We need the cross-member that joins a bench machine's sheet frame to its two levelling feet at one end. Take the rear foot's axis, at the frame's underside, as datum. The front foot stands 343 mm ahead. Both feet have M14 × 2 stems that pass up through 15 mm holes in the frame's 1.5 mm soles and carry a lock nut on top. Between the soles lies the end plate's 3 mm sole, with 6.6 mm holes at 90 and 253 mm on the same line.

The frame's outer faces are at −19.5 and 362.5 mm. Each foot has spanner flats that begin 21 mm below the frame; keep them free. Count on 600 N for this pair of feet, the whole loaded machine. It stands indoors. 120 a year.

The feet need a thread that thin soles cannot give, so the part is a flat bar of S235, 60 mm wide and 9.53 mm thick. That thickness holds 9.53/2 = 4.8 turns of the M14 thread and leaves more than 11 mm above the spanner flats.

It also has bending strength to spare. If all 600 N came at mid-span, the moment would be 600 × 343/4 = 51 N m and the stress 57 MPa, against a yield of 235 MPa.

The blank is laser-cut from plate, 382 mm long, so its ends are flush with the frame. Both foot holes are tapped M14. Two M6 threads at 90 and 253 mm take screws from above through the end plate's sole, so no nuts are needed underneath. The corners have a 1 mm radius.

The part in CadQuery (millimetres):

```python
"""Entry strap, in the machine's coordinates: the brief's datum is at (-341, -177, 40), and ahead is +y."""

import cadquery as cq

FRAME_Z = 40
STRAP_X, STRAP_W, STRAP_T, STRAP_END = 341, 60, 9.53, 19.5
FOOT_Y, FOOT_REAR_Y, FOOT_M = 166, -177, 14
FEET = [(-STRAP_X, y) for y in (FOOT_REAR_Y, FOOT_Y)]
STRAP_SCREW_M = 6
STRAP_SCREWS = [(-STRAP_X, y) for y in (-87, 76)]

result = (
    cq.Workplane("XY", origin=(-STRAP_X, (FOOT_REAR_Y + FOOT_Y) / 2, FRAME_Z - STRAP_T))
    .rect(STRAP_W, FOOT_Y - FOOT_REAR_Y + 2 * STRAP_END)
    .extrude(STRAP_T)
    .edges("|Z")
    .fillet(1)
    .faces(">Z")
    .workplane(origin=(0, 0, FRAME_Z))
    .pushPoints(FEET)
    .hole(FOOT_M)
    .pushPoints(STRAP_SCREWS)
    .hole(STRAP_SCREW_M)
)
```
